Three hose couplings feed a fire monitor's turret through this piece, which stands on four folding legs; sizes are in mm from the turret axis, x toward the hoses, z up from the body's mid-plane. Coupling faces lie 661 from x = −356 at 0 and ±12° (pilot 76, seal 73, 35 deep, two 6 mm dowels 9.5 in and 37 off-axis); the turret needs a 104 register, 15 deep, at z = 87, with eight M8 and a 6 mm dowel on a 140 circle; leg pivots (22 spigot, M12) are at (201, ±200, −52) and (44, ±130, −32), each with a 16 lock bush 22 away at ±107° or ±145° and a 6 mm stop opposite at 23.5; an anchor plate takes two M10 at x = −8 and 26, z = −55.5, and an R 1/4 drain sits lowest. A 4 mm plate lies under each lug; the lock bush runs 50 up from the plate's underside, and an open front leg, 45 wide, passes below the plate toward ±196°. A 54 × 142 rating plate is glued on top at x = 193, z = 58. The piece holds 1.0 MPa outdoors, with 2.1 kN up at each front foot, 356 from its pivot; 150 a year.

The part must hold pressure in a flat shape and carry the legs, so I cast it in A356-T6, in sand over one core. At 150 a year a metal die doesn't pay.

The body is a fan 110 thick with 8 mm walls, but 7 across the rear and only 5.3 at its rounded rear edges, as the core's own edges are sharp there. Its flat roof is 256 wide inside. Untied, as a clamped strip, it would see 1.0 × 256² / (2 × 8²) = 512 MPa, far above the alloy's yield of about 165. Two flared vanes tie roof to floor and split the flow between the inlets. They leave 108 clear at the rear, where the roof's edge, as the short edge of a clamped plate, sees 0.34 × 1.0 × 108² / 5.3² = 141 MPa. That is too near yield for a sharp corner: before the part is made, the core's rear edges must be rounded by 6, which leaves 6.6 of wall and 91 MPa.

Pressure on each 73 seal pushes a coupling out with 4.2 kN, 2.1 kN a dowel, so pads under the bosses give the dowels length. The bosses are cored at 62 and bored out, which leaves thick walls to feed the casting.

A front foot puts 2.1 kN × 0.356 m = 750 N m into its lug. A deep arm with a gusset carries that to the neck, relieved where the open leg passes. A sump over the drain keeps its boss thin and gathers the last water.

The part in FreeCAD (millimetres):

```python
"""Manifold."""

import FreeCAD as App
import Part
from FreeCAD import Vector
from math import atan2, cos, degrees, hypot, radians, sin, tan

X, Y, Z = Vector(1, 0, 0), Vector(0, 1, 0), Vector(0, 0, 1)
COARSE = {3: 0.5, 4: 0.7, 5: 0.8, 6: 1, 8: 1.25, 10: 1.5, 12: 1.75}
POINT = 0.3  # length of a drill's point, in diameters


def bore(at, along, d, depth, tap=0, pitch=0, kind="drill"):
    """Drills, taps, reams and spot-faces; threads are plain, at their major diameter."""
    # tap: depth of thread; kind: drill, ream or flat
    core = d - pitch
    steps = [(d, tap), (core, tap)] if 0 < tap < depth else []
    end = core if steps else d
    tip = 0 if kind == "flat" else POINT * end
    tool = spun([(0, -0.01), (d, -0.01), *steps, (end, depth), (0, depth + tip)])
    return placed(tool, App.Placement(at, App.Rotation(Z, along)))


def tapped(at, along, d, thread, depth=None, pitch=None):
    pitch = pitch or COARSE[d]
    return bore(at, along, d, depth or thread + 3 * pitch, thread, pitch)


def reamed(at, along, d, depth):
    return bore(at, along, d, depth, kind="ream")


def tight(at, along, d, depth):
    """Reamed under size, for a pin or bush that is pressed in."""
    return reamed(at, along, round(d - (0.02 if d <= 4 else 0.03), 2), depth)


def spot(at, along, d, depth):
    return bore(at, along, d, depth, kind="flat")


def polar(r, angle, z=0.0):
    return Vector(r * cos(radians(angle)), r * sin(radians(angle)), z)


def placed(shape, place):
    return shape.transformed(place.toMatrix())


def outline(corners):
    return Part.makePolygon([*corners, corners[0]])


def oblong(x0, x1, y0, y1, radius, z):
    """A rectangle with round corners."""
    r = radius
    corners = [(x1 - r, y0 + r, 270), (x1 - r, y1 - r, 0), (x0 + r, y1 - r, 90), (x0 + r, y0 + r, 180)]
    arcs = [[Vector(x, y, z) + polar(r, turn + a) for a in (0, 45, 90)] for x, y, turn in corners]
    edges = []
    for arc, following in zip(arcs, arcs[1:] + arcs[:1]):
        edges += [Part.Arc(*arc).toShape(), Part.makeLine(arc[2], following[0])]
    return Part.Wire(edges)


def slot(a, b, width, z=0):
    """An oblong hole between two centres."""
    a, b = Vector(a[0], a[1], z), Vector(b[0], b[1], z)
    n = (b - a).normalize() * (width / 2)
    s = Z.cross(n)
    return Part.Wire([Part.makeLine(a - s, b - s), Part.Arc(b - s, b + n, b + s).toShape(),
                      Part.makeLine(b + s, a + s), Part.Arc(a + s, a - n, a - s).toShape()])


def tangent_arc(start, direction, end):
    chord = end - start
    both = Vector(direction).normalize() + Vector(chord).normalize()
    return Part.Arc(start, start + both * (chord.Length / both.Length ** 2), end).toShape()


def rod(d, at, along, length, far_d=None):
    if far_d is not None:
        return Part.makeCone(d / 2, far_d / 2, length, at, along)
    return Part.makeCylinder(d / 2, length, at, along)


def drafted(d, at, along, length, draft=1.5):
    """A cast boss that narrows from its root."""
    return rod(d, at, along, length, d - 2 * length * tan(radians(draft)))


def spun(profile):
    """A round piece from its half section through (diameter, z)."""
    return Part.Face(outline([Vector(d / 2, 0, z) for d, z in profile])).revolve(Vector(0, 0, 0), Z, 360)


def edges_where(part, test):
    found = []
    for e in part.Edges:
        if isinstance(e.Curve, Part.Line):
            continue
        first, last = e.FirstParameter, e.LastParameter
        if all(test(e.valueAt(first + t * (last - first))) for t in (0.1, 0.5, 0.9)):
            found.append(e)
    return found


KEEPER_D, KEEPER_LENGTH, KEEPER_BITE = 6, 45, 4  # in place of pipe threads, which neither tap nor lathe here can cut in these castings
LEAD_IN = 1 / tan(radians(30))


def keeper_hole(at):
    return tight(at, Z, KEEPER_D, KEEPER_LENGTH + 1)


DRAIN_D = 13.157
DRAIN_PITCH = 1.337


def drain_hole(at, wall):
    return tapped(at, Z, DRAIN_D, wall + 3, wall + 5.5, DRAIN_PITCH)


class Lug:
    """Right-hand side: pivot, underside, bearing of the lock pin (the stop dowel stands opposite)."""

    def __init__(self, x, y, under, lock):
        self.x, self.y, self.under, self.lock = x, y, under, lock


FAN_X, SPLAY = -356, 12  # the inlets' axes meet here
FACET, BOSS_FACE, BOSS_D = 636, 661, 92  # from that point
THICK, WALL = 110, 8  # wall
WIDTHS = [(0, 70), (40, 88), (80, 113), (130, 149), (175, 172), (220, 181), (260, 183), (300, 183)]  # x, half width
NECK_D, NECK_TOP, NECK_CORE, NECK_SEAT, NECK_SEAT_DEPTH, NECK_FLANGE = 160, 87, 98, 104, 15, 28
SEAT_R = 70
SEAT_SCREWS, SEAT_DOWEL = [polar(SEAT_R, 22.5 + 45 * k) for k in range(8)], polar(SEAT_R, 0)  # the dowel clocks the pan's stops
PAD = (154, 232, 83, 58)  # for the rating plate: from x, to x, half width, top
LUG_D, LOCK_R, STOP_R = 60, 22, 23.5
PIVOT_D, PIVOT_SOCKET, PIVOT_THREAD, STOP_DEPTH = 22, 22, 42, 20  # the cap's spigot takes the leg's moment in its socket
LOCK_BUSH, LOCK_EAR, LUG_PLATE_T = 16, 26, 4
LOCK_HEIGHT = 50
REAR_LUG, FRONT_LUG = Lug(201, 200, -52, 107), Lug(44, 130, -32, 145)
LUGS = [(lug, side) for lug in (REAR_LUG, FRONT_LUG) for side in (-1, 1)]
WEB, PIVOT_BOSS = 18, 8
ARM, GUSSET = [(40, 96, 50), (84, 84, 50), (104, 70, 30), (hypot(FRONT_LUG.x, FRONT_LUG.y), 54, 30)], [(56, 90, 26), (106, 66, 1)]
KNEE_BEARING, KNEE_ROOM = 196, 50  # the arm is relieved where the open leg's knee passes under it
VANE_REACH, VANE_SECTIONS = (445, 645), [(0, 9), (30, 10), (40, 13), (45, 19), (49, 27)]  # from the point where the inlets' axes meet; height, thickness
ANCHOR_Z = -55.5
ANCHOR_SCREWS = (-8, 26)
FLOOR_DRAIN, FLOOR_DRAIN_BOSS = Vector(115, 0, -60), 28
SUMP_D, SUMP_DEPTH = 18, 4  # cored over the drain's boss, which so is no thicker than the valve's thread is long
SPLAYED = [App.Placement(Vector(FAN_X, 0, 0), App.Rotation(Z, a)) for a in (-SPLAY, 0, SPLAY)]
INLETS = [p * App.Placement(Vector(BOSS_FACE, 0, 0), App.Rotation(Z, -Y, X, "ZXY")) for p in SPLAYED]  # x up, z outward
INLET_PILOT, INLET_SEAL, INLET_STEP, INLET_END, INLET_KEEPER_Z = 76, 73, -18, -32, -9.5
INLET_CORE = 62  # leaves each boss a wall of 15 as cast, through which its riser feeds its root and dowel pads
KEEPER_PAD, KEEPER_PAD_D = 32, 15  # under each boss; each dowel takes 2.1 kN on a line 17 long, and beds in 0.2 wide
INLET_KEEPERS = [place.multVec(Vector(-KEEPER_PAD, side * (INLET_PILOT / 2 - KEEPER_BITE + KEEPER_D / 2), INLET_KEEPER_Z))
                 for place in INLETS for side in (-1, 1)]  # where the dowels begin; they run up


def on_lug(lug, side, r=0, bearing=0, z=0):
    return Vector(lug.x, side * lug.y, z) + polar(r, side * bearing)


def fan(grow):
    """The flat, round-sided body."""
    upright = App.Rotation(Y, Z, X, "ZXY")
    sections = [placed(slot((THICK / 2 - w, 0), (w - THICK / 2, 0), THICK + 2 * grow), App.Placement(Vector(x, 0, 0), upright))
                for x, w in WIDTHS]
    return Part.makeLoft(sections, True, False, False, 8)


def behind(facet, edge=0):
    """All that lies behind the three rear facets, which lean in from the parting and have round edges."""
    h, lean, y = THICK / 2, 1.6, -260
    foot, top = Vector(facet, y, 0), Vector(facet - lean, y, h - edge)
    side = [Part.makeLine(foot, top)]
    if edge:
        end = Vector(facet - lean - 1.1 * edge, y, h + 0.5)
        side.append(tangent_arc(top, top - foot, end))
        top = end
    above = top + Vector(-0.5, 0, 20)
    back = Vector(800, y, above.z)
    side += [Part.makeLine(top, above), Part.makeLine(above, back)]
    lower = [e.mirror(Vector(0, 0, 0), Z) for e in reversed(side)]
    section = Part.Wire([*side, Part.makeLine(back, Vector(800, y, -above.z)), *lower])
    wedge = Part.Face(section).extrude(Y * 520)
    return [placed(wedge, p) for p in SPLAYED]


def bowl(d, floor, top, edge):
    r = d / 2
    start, end = Vector(r - edge, 0, floor), Vector(r - 0.1, 0, floor + edge - 1)
    rest = Part.makePolygon([end, Vector(r, 0, 0), Vector(r - top * 0.025, 0, top), Vector(0, 0, top), Vector(0, 0, floor)])
    section = Part.Wire([Part.makeLine(Vector(0, 0, floor), start), tangent_arc(start, X, end), *rest.Edges])
    return Part.Face(section).revolve(Vector(0, 0, 0), Z, 360)


def arm(side):
    def section(r, w, z0, z1):
        draft = 0.025 * abs(z1 - z0)
        return outline([Vector(r, -w / 2, z0), Vector(r, draft - w / 2, z1), Vector(r, w / 2 - draft, z1), Vector(r, w / 2, z0)])

    lofts = [section(r, w, 0, -h) for r, w, h in ARM], [section(r, w, -2, h - 2) for r, w, h in GUSSET]
    bearing = side * degrees(atan2(FRONT_LUG.y, FRONT_LUG.x))
    beam, gusset = [Part.makeLoft(sections, True, True).rotated(Vector(0, 0, 0), Z, bearing) for sections in lofts]
    knee = [on_lug(FRONT_LUG, side, r, KNEE_BEARING) for r in (0, 80)]
    room = Part.makeLoft([slot(*knee, KNEE_ROOM + more, FRONT_LUG.under - down) for more, down in ((0, 1), (3, 25))], True)
    return [beam.cut(room), gusset]


def manifold_skin():
    skin = fan(0).cut(behind(FACET, 12))
    rear = behind(FACET - 26)
    bead = fan(2.5).common(rear[0].fuse(rear[1:])).Solids[0].cut(behind(FACET - 16))
    skin = skin.fuse(bead)  # bead round the rear

    for side in (-1, 1):
        def web(inset, z):
            return outline([Vector(x, side * y, z) for x, y in (
                (REAR_LUG.x - 12, REAR_LUG.y + 25 - inset), (FRONT_LUG.x + 2, FRONT_LUG.y + 12 - inset),
                (FRONT_LUG.x - 20 + inset, FRONT_LUG.y - 6), (FRONT_LUG.x - 2 + inset, 60),
                (REAR_LUG.x + 10 - inset, 150), (REAR_LUG.x + 10 - inset, REAR_LUG.y))])
        skin = skin.fuse(Part.makeLoft([web(0, 0), web(1, -WEB)], True, True))
    skin = skin.makeFillet(6, edges_where(skin, lambda p: abs(p.z) < 0.01 and FRONT_LUG.x - 10 < p.x < REAR_LUG.x + 10))

    skin = skin.fuse(bowl(NECK_D, -THICK / 2 - 2, NECK_TOP, 48))
    skin = skin.makeFillet(10, edges_where(skin, lambda p: p.x > 0 and 0 < p.z < THICK / 2 + 0.1 and abs(hypot(p.x, p.y) - NECK_D / 2 + 1) < 1.1))

    for place in INLETS:
        skin = skin.fuse(placed(rod(BOSS_D, Vector(0, 0, FACET - BOSS_FACE - 14), Z, BOSS_FACE - FACET + 14), place))
        inverse = place.inverse()

        def at_root(p):
            q = inverse.multVec(p)
            return q.z < -1 and abs(hypot(q.x, q.y) - BOSS_D / 2) < 0.05
        skin = skin.makeFillet(4, edges_where(skin, at_root))

    x0, x1, w, top = PAD
    skin = skin.fuse(Part.makeLoft([oblong(x0 - 3, x1 + 3, -w - 3, w + 3, 7, THICK / 2 - 4), oblong(x0, x1, -w, w, 4, top)], True))
    skin = skin.makeFillet(2.5, [e for e in skin.Edges if abs(e.CenterOfMass.z - THICK / 2) < 0.01
                                 and x0 - 3 < e.CenterOfMass.x < x1 + 3 and abs(e.CenterOfMass.y) < w + 3])

    skin = skin.fuse([*arm(-1), *arm(1)])
    skin = skin.fuse([drafted(KEEPER_PAD_D, p + Z * KEEPER_PAD, -Z, KEEPER_PAD) for p in INLET_KEEPERS])
    skin = skin.fuse(rod(FLOOR_DRAIN_BOSS - 4, FLOOR_DRAIN, Z, 6, FLOOR_DRAIN_BOSS))
    for lug, side in LUGS:
        lock, seat = on_lug(lug, side, LOCK_R, lug.lock), lug.under - LUG_PLATE_T + LOCK_HEIGHT
        skin = skin.fuse([drafted(LUG_D + 2, on_lug(lug, side), -Z, -lug.under, 1.2),
                          drafted(LOCK_EAR + 2, lock, -Z, -lug.under, 1.2),
                          drafted(24, on_lug(lug, side), Z, PIVOT_BOSS, 3)])
        if seat > 0:
            skin = skin.fuse(drafted(LOCK_EAR - 1, lock, Z, seat, 3))
    return skin.removeSplitter().Solids[0]


def manifold_room():
    """The waterway as the core leaves it, with two guide vanes that tie top to bottom."""
    h = THICK / 2 - WALL
    room = fan(-WALL).cut(behind(BOSS_FACE + INLET_END))
    room = room.fuse(bowl(NECK_D - 2 * WALL, -h - 0.5, NECK_TOP - NECK_FLANGE, 41))
    room = room.fuse(rod(NECK_CORE, Vector(0, 0, 0), Z, NECK_TOP + 1, NECK_CORE - 2))
    for place in INLETS:
        room = room.fuse(placed(rod(INLET_CORE, Vector(0, 0, INLET_END - 8), Z, 9 - INLET_END), place))
    room = room.fuse(rod(SUMP_D, Vector(FLOOR_DRAIN.x, 0, -h - SUMP_DEPTH), Z, SUMP_DEPTH + 1, SUMP_D + 2 * (SUMP_DEPTH + 1)))
    room = room.removeSplitter()
    for side in (-1, 1):
        ends = [X * FAN_X + polar(r, side * SPLAY / 2) for r in VANE_REACH]
        for up in (-1, 1):
            room = room.cut(Part.makeLoft([slot(*ends, width, up * z) for z, width in VANE_SECTIONS], True, True))
    anchor = [slot(*((x, 0) for x in ANCHOR_SCREWS), width, z) for width, z in ((34, -h - 2), (20, ANCHOR_Z + 25))]
    return room.cut(Part.makeLoft(anchor, True)).Solids[0]


def lug_holes(lug, side):
    """From below: pivot and stop dowel."""
    pivot = on_lug(lug, side, z=lug.under)
    return [tapped(pivot, Z, 12, PIVOT_THREAD + 2, PIVOT_BOSS - lug.under + 8), spot(pivot, Z, PIVOT_D, PIVOT_SOCKET),
            tight(on_lug(lug, side, -STOP_R, lug.lock, lug.under), Z, 6, STOP_DEPTH)]


MANIFOLD_BELOW = [*(h for lug, side in LUGS for h in lug_holes(lug, side)),
                  *(tapped(Vector(x, 0, ANCHOR_Z), Z, 10, 14.5, 17.5) for x in ANCHOR_SCREWS), *map(keeper_hole, INLET_KEEPERS)]
MANIFOLD_THROUGH = [*(reamed(on_lug(lug, side, LOCK_R, lug.lock, lug.under), Z, LOCK_BUSH, 2 - REAR_LUG.under) for lug, side in LUGS),
                    drain_hole(FLOOR_DRAIN, WALL - SUMP_DEPTH - THICK / 2 - FLOOR_DRAIN.z)]
MANIFOLD_ABOVE = [*(tapped(p + Z * NECK_TOP, -Z, 8, 18.5, 21.5) for p in SEAT_SCREWS), tight(SEAT_DOWEL + Z * NECK_TOP, -Z, 6, 10)]
INLET_BORE = [(INLET_SEAL, INLET_END - 3), (INLET_SEAL, INLET_STEP - LEAD_IN), (INLET_SEAL + 2, INLET_STEP), (INLET_PILOT, INLET_STEP), (INLET_PILOT, -1), (INLET_PILOT + 2, 0)]

manifold = manifold_skin().cut(manifold_room())
manifold = manifold.cut(spun([(0, NECK_TOP - NECK_SEAT_DEPTH), (NECK_SEAT, NECK_TOP - NECK_SEAT_DEPTH), (NECK_SEAT, NECK_TOP - 1), (NECK_SEAT + 2, NECK_TOP), (0, NECK_TOP + 1)]))
for place in INLETS:
    manifold = manifold.cut(placed(spun([(0, INLET_END - 3), *INLET_BORE, (0, 1)]), place))
manifold = manifold.cut(rod(NECK_D, Vector(0, 0, ANCHOR_Z), -Z, 3))
for tool in [*MANIFOLD_BELOW, *MANIFOLD_THROUGH, *MANIFOLD_ABOVE]:
    manifold = manifold.cut(tool)

result = manifold
Part.show(result)
```
